A toy robot holds a small blaster that a child can pull out and push back; design the outward half of its body, which closes on a matching half along a flat plane, 100,000 a year. The fist has a socket 9 mm square and about 20 mm deep, and it must hold by friction a blaster of less than 40 g, whose body is 83 mm long. At the front a clear red barrel, 21.2 by 13 mm with rounded corners and, along its top, a sight rail 3.8 mm wide at its root and 0.6 mm high, is centred on the parting plane and ends in a flange 1.7 mm thick and 0.7 mm larger all round; it must not pull out, and glue is unwelcome.

The grip ends in a round peg, 9.2 mm across, for the 9 mm square socket. It touches only along four lines, so 0.2 mm of squeeze holds firmly and still lets a child pull it out; a square peg would bear on whole faces and bind. Each half carries half the peg.

The barrel is trapped as the halves close. Its flange lies between two drafted ribs about 2 mm apart, with about 0.2 mm of play at its edge, so no glue is needed.

ABS with 1.6 mm walls keeps the blaster light. Scope, side plates and sight are moulded relief, all drawn away from the parting plane. Three screws join the halves. Their heads sit in wells in this half, on a 2 mm floor, and below it a short socket takes the end of the other half's boss and lines the two up.

The part in FreeCAD (millimetres):

```python
"""Blaster outer. The parting is Z = 0, and this half rises toward +Z, the side called FRONT here.
The barrel points along -Y and the grip along -X; the scope lies toward +X."""

import math

import FreeCAD as App
import Part
from FreeCAD import Vector

THIN_WALL = 1.6
RIB = 1.3  # at its tip
DRAFT = 0.7
BOSS_DRAFT = 0.6
LEAN = 2.5
CLEAR_D = 2.9
BOSS_D, TUBE_D, WELL_D, FLOOR, SOCKET = 5.4, 8.2, 5.5, 2, 1.2
TIGHT = 0.2  # press fits on mouldings, on the diameter


def outline(points, z=0, inset=0):
    """A closed outline through corners (x, y) or (x, y, radius), moved inward by inset."""
    if sum(a[0] * b[1] - b[0] * a[1] for a, b in zip(points, [*points[1:], points[0]])) < 0:
        points = points[::-1]
    spots, corners = [Vector(p[0], p[1], z) for p in points], []
    for k, spot in enumerate(spots):
        a = (spot - spots[k - 1]).normalize()
        b = (spots[(k + 1) % len(spots)] - spot).normalize()
        spot = spot + Vector(-a.y - b.y, a.x + b.x, 0) * (inset / (1 + a.dot(b)))
        turn = math.atan2(a.cross(b).z, a.dot(b))
        r = max(points[k][2] - inset * math.copysign(1, turn), 0.2) if points[k][2:] and points[k][2] else 0
        if r:
            run, bulge = r * math.tan(abs(turn) / 2), r / math.cos(turn / 2) - r
            corners.append([spot - a * run, spot + (b - a).normalize() * bulge, spot + b * run])
        else:
            corners.append([spot])
    edges = []
    for this, following in zip(corners, [*corners[1:], corners[0]]):
        if this[1:]:
            edges.append(Part.Arc(*this).toShape())
        edges.append(Part.LineSegment(this[-1], following[0]).toShape())
    return Part.Wire(edges)


def rect(x0, x1, y0, y1, r=0):
    return [(x0, y0, r), (x1, y0, r), (x1, y1, r), (x0, y1, r)]


def stroke(a, b, width, r=0):
    """The outline of a bar from a to b."""
    k = width / 2 / math.dist(a, b)
    dx, dy = (a[1] - b[1]) * k, (b[0] - a[0]) * k
    return [(a[0] - dx, a[1] - dy, r), (b[0] - dx, b[1] - dy, r), (b[0] + dx, b[1] + dy, r), (a[0] + dx, a[1] + dy, r)]


def tiers(points, levels, inset=0):
    """A faceted block: the outline at each (height, inset). With inset, the room inside it."""
    last = len(levels) - 1
    wires = []
    for k, (z, i) in enumerate(levels):
        drop = 0.4 * inset if 0 < k < last else inset
        wires.append(outline(points, z - drop, i + inset))
    return Part.makeLoft(wires, True, True)


def pad(points, tip, root, draft=DRAFT, inset=0):
    """A drafted prism that has the outline's size at its tip and grows toward its root."""
    grown = abs(root - tip) * math.tan(math.radians(draft))
    return Part.makeLoft([outline(points, tip, inset), outline(points, root, inset - grown)], True, True)


def egg(x, y, a, b, base, top, root, n=2.0):
    """An oval dome of half axes a and b, from base up to top; its drafted skirt runs down to root."""
    rings = [(f - 0.04 * (1 - f**n) ** (1 / n), base + (top - base) * (1 - f**n) ** (1 / n)) for f in (1, 0.98, 0.92, 0.8, 0.62, 0.4, 0.16)]
    rows = even([(z, a * f, b * f) for f, z in [(1 + 0.04 * (root - base) / (base - top), root), *rings]], 13)
    ovals = []
    for z, u, v in rows:
        curve = Part.BSplineCurve()
        curve.interpolate(
            Points=[Vector(x + u * math.sin(k * math.pi / 8), y - v * math.cos(k * math.pi / 8), z) for k in range(16)],
            PeriodicFlag=True,
            Parameters=[float(k) for k in range(17)],
        )
        ovals.append(Part.Wire([curve.toShape()]))
    return Part.makeLoft(ovals, True, False, False, 8)


def revolved(points, base, direction):
    """The solid that a closed polygon sweeps in a full turn."""
    solid = Part.Face(Part.makePolygon([*points, points[0]])).revolve(base, direction, 360)
    if solid.Volume < 0:
        solid.reverse()
    return solid


def turned(profile, axis, at=0, lean=LEAN):
    """A body of revolution through (place, radius) about a line in the parting along "X" (at that Y) or "Y"; its square faces get draft."""
    points = [list(p) for p in [(profile[0][0], 0), *profile, (profile[-1][0], 0)]]
    for p, q, step in [(p, q, q[1] - p[1]) for p, q in zip(points, points[1:]) if p[0] == q[0]]:
        (q if step > 0 else p)[0] += step * math.tan(math.radians(lean))
    if axis == "X":
        return revolved([Vector(a, at, -r) for a, r in points], Vector(0, at, 0), Vector(1, 0, 0))
    return revolved([Vector(at, a, -r) for a, r in points], Vector(at, 0, 0), Vector(0, 1, 0))


def even(rows, count):
    """Rows at even steps, on curves that pass through the given ones and never overshoot them."""
    steps = [math.hypot(b[0] - a[0], max(abs(v - u) for u, v in zip(a[1:4], b[1:4]))) for a, b in zip(rows, rows[1:])]
    rates = [[(v - u) / h for u, v in zip(a, b)] for a, b, h in zip(rows, rows[1:], steps)]
    slopes = [rates[0], *([2 * p * q / (p + q) if p * q > 0 else 0 for p, q in zip(a, b)] for a, b in zip(rates, rates[1:])), rates[-1]]
    out = []
    for i in range(count):
        s, k = i * sum(steps) / (count - 1), 0
        while k < len(steps) - 1 and s > steps[k]:
            s, k = s - steps[k], k + 1
        t, h = s / steps[k], steps[k]
        out.append([(1 + 2 * t) * (1 - t) ** 2 * a + t * (1 - t) ** 2 * h * p + t * t * (3 - 2 * t) * b + t * t * (t - 1) * h * q
                    for a, b, p, q in zip(rows[k], rows[k + 1], slopes[k], slopes[k + 1])])
    return out


def hollow(shell, rooms, keep):
    """Hollows a half shell and parts it; the bosses and ribs in keep stay standing."""
    beyond = Part.makeBox(400, 700, 100, Vector(-200, -200, -100))  # all that lies on the other side of the parting
    room = rooms[0].fuse(rooms[1:]).cut(keep)
    shell = shell.cut(room.Solids).cut(beyond)
    across = []
    for k in keep:
        if min(v.Z for v in k.Vertexes) < -0.01:
            across += k.common(beyond).Solids
    return shell.fuse(across) if across else shell


def tube(x, y, z, root=60):
    h = root - z + SOCKET
    cone = Part.makeCone(TUBE_D / 2, TUBE_D / 2 + h * math.tan(math.radians(BOSS_DRAFT)), h, Vector(x, y, z - SOCKET))
    cone.rotate(Vector(x, y, 0), Vector(0, 0, 1), math.degrees(math.atan2(0.8, 0.6)))
    return cone


def well(x, y, z, root=60):
    steps = [(0, -SOCKET - 1), (BOSS_D / 2 + 0.25, -SOCKET - 1), (BOSS_D / 2 + 0.1, 0), (CLEAR_D / 2, 0), (CLEAR_D / 2, FLOOR), (WELL_D / 2, FLOOR)]
    h = root - z
    steps += [(WELL_D / 2 + (h - FLOOR) * math.tan(math.radians(BOSS_DRAFT)), h), (0, h)]
    return revolved([Vector(x + 0.6 * r, y + 0.8 * r, z + t) for r, t in steps], Vector(x, y, 0), Vector(0, 0, 1))


GRIP_D = 9
GRIP_FLOOR = -1.5
GUN_X, GUN_GRIP = 39.5, -27
GUN_BODY = [(-13, 0, 1.5), (13, 0, 1.5), (13, -48), (16.4, -52), (16.4, -70, 1), (-22, -70, 2), (-22, -60, 2), (-13, -52)]
GUN_LEVELS = [(-3, 0), (7.5, 0.3), (11, 3)]
GUN_BRIDGE, BRIDGE_LEVELS = [(8, -1), (25, -1), (25, -34), (8, -34)], [(-3, 0), (5, 0.2), (6.5, 1.4)]
SCOPE_X, SCOPE = 26, [(-50, 6.6), (-49, 7.6), (-42, 7.6), (-41, 6.8), (-30, 6.8), (-29, 8), (-8, 8), (-7, 6.9), (-0.4, 6.9)]
SIGHT = [(30, -1.5), (38, -4, 1), (38, -20, 1), (33, -27), (30, -27)]
GUN_SCREWS = [(-4.5, -14, -1), (15.5, -9, 1.4), (-12.5, -63, -1)]
MUZZLE, MUZZLE_Y, MUZZLE_RAIL = rect(-8, 13.2, -6.5, 6.5, 3), (-107, -65.3), 13.4
MUZZLE_FLANGE, MUZZLE_PLAY = 1.7, 0.2  # its flange lies between two ribs of each half

r, end, knob = (GRIP_D + TIGHT) / 2, GRIP_FLOOR + 0.6 - GUN_X, [(-2, 8), (2, 8), (2.5, 10), (11.5, 10), (13, 8.6)]
grip = [(end, r - 0.6), (end + 1, r), (-18.5, r)]  # the peg inside the fist
ledge = MUZZLE_Y[1] - MUZZLE_FLANGE - MUZZLE_PLAY

gun = tiers(GUN_BODY, GUN_LEVELS).fuse([
    tiers(GUN_BRIDGE, BRIDGE_LEVELS),
    turned(SCOPE, "Y", SCOPE_X),
    turned(knob, "Y", -1),
    turned(grip, "X", GUN_GRIP),
])
gun = gun.fuse([tiers(rect(-19.5, -10, GUN_GRIP - 6.4, GUN_GRIP + 6.4), [(-3, 0), (5.6, 0.2), (6.4, 0.9)])])  # the grip's square neck
gun = gun.fuse([
    tiers([(-10, -22), (1, -20), (1, -48), (-10, -45)], [(9, 0), (11.9, 0.7)]),
    tiers(rect(3.5, 8.5, -44, -4), [(9, 0), (12.2, 1)]),
    tiers(rect(-5, 9, -67, -52), [(8, 0), (12, 1)]),
])  # side plates
gun = gun.fuse([
    *(pad(rect(-8, -1, y, y + 1.3), 12.5, 11, 0) for y in range(-42, -24, 3)),
    egg(15.5, -24, 3.4, 8.5, 6, 9.6, 4.8, 3),
    pad(SIGHT, 2.2, -1, 2),
])
gun = gun.fuse([
    *(pad(rect(SCOPE_X - 2.5, SCOPE_X + 2.5, y, y + 1.1), 8.8, 6) for y in (-23, -20.8, -18.6, -16.4)),  # ribs on the scope,
    *(pad(stroke((x - 0.7, y + 0.8), (x + 0.7, y - 0.8), 1.1), 6, -1)
      for x, y in ((-14.8 - 1.8 * k, -53.6 - 1.6 * k) for k in range(4))),  # on the magazine,
    pad(rect(-8.6, -7, -64, -53, 0.6), 12.2, 10),  # and beside it
])

rooms = [
    tiers(GUN_BODY, GUN_LEVELS, THIN_WALL),
    tiers(GUN_BRIDGE, BRIDGE_LEVELS, THIN_WALL),
    turned([(-47.8, 4.9), (-28.5, 4.9), (-27.5, 5.9), (-9.5, 5.9), (-8.5, 4.9), (-2.6, 4.9)], "Y", SCOPE_X),
    turned([(-4, 6), (3.6, 6), (4.2, 8), (10.8, 8)], "Y", -1),
    turned([(end + 1.8, 2.7), (-17.5, 2.7), (-17, 4.4), (-9, 4.4)], "X", GUN_GRIP),
]
gun = hollow(gun, rooms, [
    *(tube(*s) for s in GUN_SCREWS),
    pad(rect(-6, 11, MUZZLE_Y[1] + 0.15, MUZZLE_Y[1] + 1.4), 0, 12),
    pad(rect(-6, 11, ledge - RIB, ledge), 0, 12),
])

opening = pad([(x, y if y > 0 else -9, r) for x, y, r in MUZZLE], 0, 4, 0, -0.15)
opening.Placement = App.Placement(Vector(0, -67, 0), App.Rotation(Vector(1, 0, 0), 90))
gun = gun.cut([opening])
gun = gun.cut([*(well(*s) for s in GUN_SCREWS), pad(rect(12, MUZZLE_RAIL + 0.55, -71, -67.2), 2.1, -1)])

result = gun
Part.show(result)
```
